- Carries the motor, spur pair and hypoid pinion that turn a robot arm on its base. All must come out together for service.
- Datum: the pinion shaft's axis on the base's front face; x across, y up, z outward.
- The base has a 60 mm bore on the axis, M8 threads at (−56, −77), (141, −77), (141, 55) and (−56, 55), a 6 mm pin at (−56, −58) and an 8 mm diamond pin at (141, 34). Its face spans x −68 to 152, y −91 to 68.
- Motor, behind the face at (84.2, −42.9): pilot 80 mm, four M6 on a 100 mm circle.
- Spur gears: 118.5 mm across on the shaft and 76.5 mm on the motor, from z = 13.5 to 27.5.
- The pinion's teeth centre on z = −86. At peak they take about 26 kN along the shaft, either way and 15 mm off its axis, and 9 kN sideways.
- Runs in grease, which must not reach the motor. 60 a year.

The pinion hangs out behind the face, so its bearings must stand far apart and close to the teeth. A 60 mm boss reaches 56 mm into the base's bore and holds a taper roller bearing at its tip; the second sits in the wall and the boss's root. Both are 33205, 25 × 52 × 22 mm. With 46 mm between them, the front one takes (9 × 87 + 26 × 15) / 46 = 25.5 kN across at peak, and the rear one 25.5 − 9 = 16.5 kN. The front one's outer ring is 18 mm wide, and 6061 carries the 27 MPa under it. The front one's taper adds 0.5 × 25.5 / 1.7 = 7.5 kN to the 26 kN that the rear one takes along the shaft. The 44 mm bore between the seats clears the bearings' cages and leaves each outer ring a shoulder. Inside the bearing's chamfer, these 33.5 kN put about 76 MPa on it; 6061-T6 yields at 240 MPa or more, so it holds.

The static load sets the bearings' size. The rear one's 16.5 kN across and 33.5 kN along count as 0.5 × 16.5 + 0.9 × 33.5 = 38 kN. When the thrust reverses, the front one takes 26 + 0.5 × 16.5 / 1.7 = 31 kN along the shaft. With its 25.5 kN across, that counts as 0.5 × 25.5 + 0.9 × 31 = 41 kN. A 33205 has a static rating of 56 kN. A 32004 at the rear and a 32005 in front would see 38 kN and 36 kN, and are rated only 27 kN and 32.5 kN.

The 52 mm seats leave the boss a wall of 4 mm. At its root the front bearing bends it with 25.5 kN × 45 mm, which makes 124 MPa, and the thrust adds 48 MPa. These 172 MPa stay below the yield even without the base's bore, which backs the boss. I ask the pinion's designer for a 25 mm journal, 22 mm long, at each bearing, and for a 25 × 35 × 1.5 mm ring between the rear bearing and the spur gear.

I mill the case from a block. Casting would still leave every seat to machine. Each side has one bearing seat, so the second set-up is clocked on the bore between them.

The gear pocket clears the teeth by 2 mm. The motor's opening is 77.5 mm, so its 76.5 mm gear passes through and the motor comes off with the gear fitted. A recess round the pilot takes an O-ring, which keeps grease from creeping past the motor's flange; the shaft needs a seal in the motor itself. Two of the motor's M6 holes, at (48.8, −7.5) and (48.8, −78.3), break into the gear pocket outside that ring, so their screws go in with thread sealant. The boss only slides into the base's bore, so the case's face gets flange sealant round it, which keeps the pinion's grease from the motor. The M8 heads sink below the rim, so a flat cover can close it.

CAD program (build123d, mm):

```python
"""J1 gear case."""

import math
from functools import cache
from types import SimpleNamespace as Sizes
from build123d import *

CLEARANCE = {3: 3.4, 4: 4.5, 5: 5.5, 6: 6.6, 8: 9, 10: 11, 12: 13.5, 16: 18}
COUNTERBORE = {3: 6.5, 4: 8.2, 5: 9.5, 6: 11, 8: 14, 10: 17.5, 16: 28}
ANGULAR_BEARING = {"708A": (8, 22, 7), "7001": (12, 28, 8), "7002": (15, 32, 9), "33205": (25, 52, 22)}  # ball, and taper roller
O_RING_SEAT = (2, 1.15)
GREASE_PLUG = Sizes(d=8, pitch=1, long=8, tapped=11, sunk=1)  # DIN 906
PLATE = 3.04
LEAD_IN = 0.5
PLAY = 0.04
HOUSING_FIT = 0.01
SHOULDER_X = 75
SHOULDER_Z = 450
ELBOW_Z = 195
MOTOR = {
    "J1": Sizes(frame=90, stator=140, brake=42, encoder=24, pilot=80, circle=100, screw=6, shaft=16, seat=(13.5, 27.5)),
    "J2": Sizes(frame=110, stator=95, brake=30, encoder=22, pilot=95, circle=130, screw=8, shaft=19, seat=(20, 40)),
    "J3": Sizes(frame=90, stator=95, brake=30, encoder=24, pilot=80, circle=100, screw=6, shaft=16, seat=(18, 36)),
    "J4": Sizes(frame=60, stator=80, brake=28, encoder=18, pilot=50, circle=70, screw=5, shaft=10, seat=(11.5, 21.5)),
    "wrist": Sizes(frame=40, stator=92, brake=28, encoder=16, pilot=30, circle=46, screw=4, shaft=8, seat=(15, 23)),
}
DRIVE = {
    "J1": Sizes(module=1.5, wheel=77, pinion=49, angle=-27, hypoid=65, wall=12, deep=38, boss=56, boss_d=60, front="33205", back="33205", throat=44, head=(33, 28), reach=(70, 102), screw=8, cover=4.76,
                outline=[(-68, -90), (152, -90), (152, 68), (-68, 68)], corner=6, screws=[(-56, -77), (141, -77), (141, 55), (-56, 55)], dowels=[(-56, -58), (141, 34)],
                cover_screws=[(-30, -81), (30, -81), (143, -56), (143, 6), (112, 59), (46, 59), (-61, 35), (-61, -38)], ports=[("+x", 152, -38, 32), ("+y", 28, 68, 18)]),
    "J4": Sizes(module=1, wheel=89, pinion=45, angle=190, hypoid=30, wall=10, deep=34, boss=40, boss_d=44, front="7002", back="7001", throat=24, head=(24, 20), reach=(52, 75), screw=6, cover=PLATE,
                outline=[(-108, -66), (56, -54), (66, 60), (-70, 60), (-108, 30)], corner=14, screws=[(-95, -54), (43, -42), (52, 46), (-76, 38)], dowels=[(-42, 42)],
                cover_screws=[(-99, -36), (-40, -52), (22, -49), (22, 51), (-58, 48), (-99, 18)], ports=[("-x", -108, -12, 20), ("+y", 0, 60, 15)]),
}
WRIST_DRIVE = Sizes(module=0.8, wheel=27, pinion=18, hypoid={"J5": 40, "J6": 9}, bevel=3, y={"J5": -85, "J6": -88}, z={"J5": 20.5, "J6": -20.5}, shaft=6, head=(13, 11), reach=(102, 118))
REDUCER = {
    "J2": Sizes(ratio=121, rated=600, peak=1500, y=-50, d=183, flange=28, pilot=152, back=24, motor=42, face=45, output=146, spigot=70, circle=168, screw=8, count=12, out_circle=112, out_screw=10, out_count=12),
    "J3": Sizes(ratio=107, rated=245, peak=612, y=-54, d=133, flange=18, pilot=112, back=30, motor=46, face=30, output=108, spigot=44, circle=123, screw=5, count=12, out_circle=70, out_screw=8, out_count=9),
}
BELT_R = 136
SIDE_BOSS = Sizes(x=-58, z=215, wide=54, high=94, out=142)
BATH = Sizes(under=132, floor=139, back=-116, seal=138, hole=72, tube=57, trough=(35, 87))  # the J1 hypoid runs in a grease bath over the motor
DIAMOND_PIN = Sizes(head=8, shank=6, deep=8, high={"J1": 10, "wrist": 20})
TURRET_BACK = -32
ELBOW_R = 73
WRIST_INNER = -49


def ring_of(d, count, start=0):
    return [(d / 2 * math.cos(a), d / 2 * math.sin(a)) for a in (math.radians(start + 360 * k / count) for k in range(count))]


def spots(frame, points):
    """Places on a frame's XY plane; a screw that stands there points along -z."""
    return [frame * Pos(*p) for p in points]


def facing(way, *origin):
    """A frame whose z is that axis; its x and y are the other two, in the order x, y, z where the hand allows."""
    plane = {"+z": Plane.XY, "-z": Plane.YX, "+x": Plane.YZ, "-x": Plane.ZY, "+y": Plane.ZX, "-y": Plane.XZ}[way]
    return Pos(*origin) * plane.location


def centres(drive):
    return drive.module * (drive.wheel + drive.pinion) / 2


def motor_at(drive):
    return centres(drive) * math.cos(math.radians(drive.angle)), centres(drive) * math.sin(math.radians(drive.angle))


def motor_holes(size):
    return ring_of(MOTOR[size].circle, 2 if size == "wrist" else 4, 45)


HERE, FLIP = Location(), Rot(180, 0, 0)
J4_AXIS = facing("+x", 0, 0, ELBOW_Z)
WRIST_SHAFTS = {j: (WRIST_DRIVE.y[j], WRIST_DRIVE.z[j]) for j in ("J5", "J6")}
GREASE_PORTS = {  # an inlet and a vent for each gear room, but a single port for the elbow's: mouth, length
    **{j: [(facing(way, x, y, (d.wall + d.deep) / 2), long) for way, x, y, long in d.ports] for j, d in DRIVE.items()},
    "J2": [(facing("-x", TURRET_BACK, REDUCER["J2"].y + 33, SHOULDER_Z), 62), (facing("+z", SHOULDER_X, REDUCER["J2"].y + 33, SHOULDER_Z + 95), 50)],
    "base": [(facing("+y", 30, BELT_R, BATH.floor + 10), 34), (facing("+y", SIDE_BOSS.x, SIDE_BOSS.out, SIDE_BOSS.z), 16)],
    "elbow": [(J4_AXIS * Rot(0, 0, 45) * facing("+x", 89, 0, 231), 47)],
    "J3": [(facing(way, x, REDUCER["J3"].y + 38, z), 35) for way, x, z in (("-x", -ELBOW_R, 0), ("+z", 0, ELBOW_R))],
    "wrist": [(facing("+y", 620, WRIST_INNER, z), WRIST_INNER - y - 6) for y, z in WRIST_SHAFTS.values()],
}
UP = (Align.CENTER, Align.CENTER, Align.MIN)


def boss(places, d, z0, z1, mode=Mode.ADD):
    with Locations(*[at * Pos(0, 0, (z0 + z1) / 2) for at in places]):
        Cylinder(d / 2, abs(z1 - z0), mode=mode)


def bore(places, d, z0, z1):
    boss(places, d, z0, z1, Mode.SUBTRACT)


def seat(places, d, depth):
    """A bore below each place, with a lead-in at its mouth."""
    bore(places, d, -depth, 0)
    with Locations(*[at * Pos(0, 0, -LEAD_IN) for at in places]):
        Cone(d / 2, d / 2 + LEAD_IN, LEAD_IN, align=UP, mode=Mode.SUBTRACT)


def outline(points, radius=0):
    """A sketch through corners (x, y) or (x, y, radius)."""
    with BuildSketch(mode=Mode.PRIVATE) as sketch:
        with BuildLine():
            Polyline(*[p[:2] for p in points], close=True)
        make_face()
        for p in points:
            if r := (p[2] if len(p) > 2 else radius):
                fillet(sketch.vertices().sort_by_distance((*p[:2], 0))[0], r)
    return sketch.sketch


def prism(sketch, z0, z1, frame=HERE, mode=Mode.ADD, taper=0):
    """Extrudes a sketch on a frame from z0 to z1, narrowing by the taper on its way."""
    way = Plane(frame).z_dir * math.copysign(1, z1 - z0)
    faces = [f if f.normal_at().dot(way) > 0 else -f for f in (frame * Pos(0, 0, z0) * sketch).faces()]
    extrude(faces, abs(z1 - z0), taper=taper, mode=mode)


def grease_ports(room):
    for mouth, long in GREASE_PORTS[room]:
        bore([mouth], GREASE_PLUG.d, -GREASE_PLUG.tapped, 2)
        bore([mouth], GREASE_PLUG.d - GREASE_PLUG.pitch, -long, 0)


def o_ring_recess(size):
    return MOTOR[size].pilot + 2 * O_RING_SEAT[0]


def motor_seat(places, size):
    """The pilot's bore and the O-ring's recess; z points to the motor."""
    bore(places, o_ring_recess(size), -O_RING_SEAT[1], 0)
    bore(places, MOTOR[size].pilot + PLAY, -3.5, 0)


def gear_room(wheel_at, wheel_d, pinion_at, pinion_d):
    """The outline of a pocket round a pair of gears."""
    a, b = Vector(wheel_at), Vector(pinion_at)
    lean = math.degrees(math.acos((wheel_d - pinion_d) / 2 / (b - a).length))
    way = lambda angle: (b - a).normalized().rotate(Axis.Z, angle)
    with BuildSketch(mode=Mode.PRIVATE) as room:
        with BuildLine():
            ThreePointArc(*(a + way(t) * wheel_d / 2 for t in (lean, 180, -lean)))
            ThreePointArc(*(b + way(t) * pinion_d / 2 for t in (-lean, 0, lean)))
            for t in (lean, -lean):
                Line(a + way(t) * wheel_d / 2, b + way(t) * pinion_d / 2)
        make_face()
    return room.sketch


@cache
def make_gear_case(joint):
    """Carries the motor and the hypoid pinion's two bearings, and comes out with them.
    Its boss closes the hypoid's grease bath, which reaches the spur gears through the bearings."""
    d, m = DRIVE[joint], MOTOR[joint]
    motor, nose = Pos(*motor_at(d)), Pos(0, 0, -d.boss) * FLIP
    with BuildPart() as case:
        prism(outline(d.outline, d.corner), 0, d.deep)
        boss([HERE], d.boss_d, -d.boss, 0)
        prism(gear_room((0, 0), d.module * (d.wheel + 2) + 4, motor_at(d), d.module * (d.pinion + 2) + 4), d.wall, d.deep, mode=Mode.SUBTRACT)
        for mouth, name in ((nose, d.front), (Pos(0, 0, d.wall), d.back)):
            seat([mouth], ANGULAR_BEARING[name][1] - HOUSING_FIT, ANGULAR_BEARING[name][2])
        bore([HERE], d.throat, -d.boss, d.wall)  # leaves a shoulder for each outer ring
        motor_seat([motor * FLIP], joint)
        grease_ports(joint)
        bore([motor], d.module * (d.pinion + 2) + 1, 0, d.wall)  # the pinion passes on its motor
        bore(spots(motor, motor_holes(joint)), m.screw, 0, 2.5 * m.screw)  # where they open into the gear pocket, the screws get thread sealant
        bore(spots(HERE, d.screws), CLEARANCE[d.screw], 0, d.deep)
        bore(spots(HERE, d.screws), COUNTERBORE[d.screw], d.deep - d.screw - 1, d.deep)
        bore(spots(HERE, d.dowels[:1]), 6, 0, 10)
        for at in spots(HERE, d.dowels[1:]):
            bore([at], DIAMOND_PIN.head, 0, DIAMOND_PIN.high[joint] + 1)
        bore(spots(HERE, d.cover_screws), 4, d.deep - 12, d.deep)
    return case.part


result = make_gear_case('J1')
```
